- Joins the rotating bell of a propeller motor to its two bearings. The propeller is screwed to the bell, so no torque passes through the shaft.
- Datum: the outer face of the first bearing's inner ring; positions run toward the propeller.
- Bearings: bore 30 mm, at 0 to 16 and 50 to 66 mm.
- Spacers: bore 30.2 mm, at 16 to 50 and 66 to 85 mm.
- Bell: bore 30 H7 from 85 to 102 mm, then a recess 45 mm wide and 5 mm deep. The propeller's 25 mm bore starts at 107 mm and is 26 mm long.
- Behind the datum: a 3 mm washer, then an M20 × 1.5 castle nut 16 mm high, its slots open from 13 to 19 mm.
- Thrust up to 1.4 kN, either way; 130 N m of bending from the propeller when the craft pitches.
- 3,700 rpm, outdoors. Every gram flies.
- 40 a year.

Thrust comes from both sides, so the shaft must clamp bell and bearings as one stack. A 44 mm head, 4 mm thick, sits in the bell's recess, and the castle nut pulls against it from the other end. A 4 mm cross hole, 15.3 mm behind the datum, takes the split pin.

The journal starts 1 mm inside the first ring, so the washer presses on the ring and not on the shaft's shoulder. Under the bell the diameter grows to 30.07 mm, which gives 0.04 to 0.07 mm of press fit. Beyond the head a 24.96 mm spigot centres the propeller.

The washer is a weak spot. The nut's face is about 28 mm wide and the ring's bore 30 mm, so the nut's pull bends the washer between them. A plain one, 3 mm thick, yields from about 6 kN, and an M20 nut easily pulls more. So the motor's designer is asked for a washer of this shaft's steel, 21 × 37 × 3 mm, quenched and tempered after it is cut: at 10 kN it bears about 630 MPa, and yields at 900 MPa. Cut from the shaft's hardened bar, which is over 40 mm thick, it would yield at 650 MPa. That pull is seven times the thrust, and the nut is tightened to 40 N m for it. The washer is ground thinner, by 0.25 mm at most, until a slot meets the cross hole at that torque; it then bears up to 750 MPa.

The worst bending is beside the second bearing. An 18 mm bore, 105 mm deep from the propeller's end, saves 0.2 kg and costs 13% of the strength there: 130 N m on 2,307 mm³ is 56 MPa. The bore stops before the thread, which stays solid. Half of the shafts stand with the bore's open end up, where rain gathers in an open bore and rusts the steel. As drawn, nothing closes it, so the motor's designer is also asked for an 18 mm rubber plug, 12 mm long, in the bore's mouth of those shafts; it weighs about 5 g. The shaft ends 8 mm inside the propeller's hub, so water can stand on the plug: it is pressed in with sealant, and its 24 mm rim covers the shaft's end and clears the propeller's 25 mm bore.

It is turned from quenched and tempered 42CrMo4, and the seats are ground.

CAD program (build123d, mm):

```python
"""Lift shaft. z runs toward the propeller; the brief's datum lies at z = 5."""

import math
from types import SimpleNamespace
from build123d import *

SIDES = [-1, 1]
SPINNER_TAP = 15
FAN_SPIGOT_EXTRA = 22
LIFT = SimpleNamespace(
    foot_d=136, foot_h=12, pilot_d=70, circle=120, screw=8, neck_d=84, neck_top=24, seat_d=208, stator_d=252, stack=(38, 78), overhang=7, teeth=36, poles=42, magnet_t=4,
    yoke_d=272, bell_d=280, skirt=26, roof=90, boss_d=96, top=112, bearing=(30, 62, 16), bearing_z=5, recess_d=55, thread=20, head_d=44, spigot_d=25, hub_h=26, hub_circle=75,
    clamp_t=7.94, vents=(8, 60, 126), groove=(65, 2.15), clip=(2, 5.5, 7.3), nut=(30, 16), grip=0.07, shrink=0.03, lead_r=117, lead_d=16, lead_z=-17)
FAN = SimpleNamespace(
    foot_d=118, foot_h=10, pilot_d=56, circle=100, screw=6, neck_d=68, neck_top=22, seat_d=78, stator_d=122, stack=(34, 74), overhang=6, teeth=18, poles=20, magnet_t=2.5,
    yoke_d=138, bell_d=144, skirt=22, roof=86, boss_d=64, top=103, bearing=(20, 42, 12), bearing_z=8, recess_d=37, thread=16, head_d=30, spigot_d=16, hub_h=30, hub_circle=50,
    clamp_t=4.76, vents=(6, 37, 62), groove=(44.5, 1.85), clip=(1.75, 4.1, 5.9), nut=(24, 16), grip=0.05, shrink=0.02, lead_r=49, lead_d=10, lead_z=-8)
LEAD_IN = 0.5
HEAD_T = 4
SPIGOT_H = 18
THREAD_PITCH = 1.5
RELIEF_W = 3
RELIEF_DEPTH = 1.2
SLIP = 0.04
SHAFT_BORE, SHAFT_BORE_L = 18, 105  # the lift shafts are hollow; each mouth that points up needs a rubber plug, not drawn here
CASTLE = (28, 10, 4.5)  # DIN 979 M20: crown diameter, height under the slots, slot width
WASHER_T = 3
SPLIT_HOLE = 4  # the cross hole
SPLIT_DROP = WASHER_T + CASTLE[1] + CASTLE[2] / 2  # from a castle nut's washer seat to its split pin


def rod(a, b, d):
    a, b = Vector(a), Vector(b)
    return Solid.make_cylinder(d / 2, (b - a).length, Plane(a, z_dir=b - a))


def turned(profile):
    """A solid of revolution about z, from its (diameter, z) corners."""
    with BuildPart() as part:
        with BuildSketch(Plane.XZ):
            with BuildLine():
                Polyline([(d / 2, z) for d, z in profile], close=True)
            make_face()
        revolve(axis=Axis.Z)
    return part.part


def drilled(d, depth, angle):
    """What a drill with this point angle takes out, from z = 0 down."""
    return turned([(0, 0), (d, 0), (d, -depth), (0, -depth - d / 2 / math.tan(math.radians(angle / 2)))])


def shaft_top(m):
    return m.top + SPIGOT_H + FAN_SPIGOT_EXTRA * (m is FAN)


def shaft_end(m):
    """One thread beyond the nut."""
    return m.bearing_z - WASHER_T - m.nut[1] - THREAD_PITCH


def threaded_end(size, end, step, journal):
    """The outline of a fine thread from its end to its relief, and of the step up to a journal."""
    way, root = math.copysign(1, step - end), size - 2 * RELIEF_DEPTH
    relief = step - way * RELIEF_W
    return [(root, end), (size, end + way * RELIEF_DEPTH), (size, relief), (root, relief), (root, step), (journal - 2 * LEAD_IN, step), (journal, step + way * LEAD_IN)]


def shaft_outside(m):
    """From the threaded end up to the spigot."""
    journal, head, spigot = m.bearing[0], m.top - HEAD_T - 1, m.spigot_d - SLIP
    return [*threaded_end(m.thread, shaft_end(m), m.bearing_z + 1, journal), (journal, m.roof), (journal + m.grip, m.roof + LEAD_IN), (journal + m.grip, head),
            (m.head_d, head), (m.head_d, head + HEAD_T), (spigot, head + HEAD_T), (spigot, shaft_top(m) - 1), (spigot - 2, shaft_top(m))]


def split_hole(seat):
    """The drill's way for the split pin of a castle nut whose washer lies under this height."""
    return *[(s * CASTLE[0] / 2, 0, seat - SPLIT_DROP) for s in SIDES], SPLIT_HOLE


m = LIFT

with BuildPart() as part:
    add(turned([(0, shaft_end(m)), *shaft_outside(m), (0, shaft_top(m))]))
    if m is FAN:
        with Locations((0, 0, shaft_top(m) - SPINNER_TAP)):  # M6 for a spinner, in the fan motor's shaft only
            add(turned([(0, SPINNER_TAP), (6, SPINNER_TAP), (6, 0), (5, 0), (5, -3), (0, -4.5)]), mode=Mode.SUBTRACT)
    else:
        with Locations((0, 0, shaft_top(m))):
            add(drilled(SHAFT_BORE, SHAFT_BORE_L, 118), mode=Mode.SUBTRACT)
        add(rod(*split_hole(m.bearing_z)), mode=Mode.SUBTRACT)

result = part.part
```
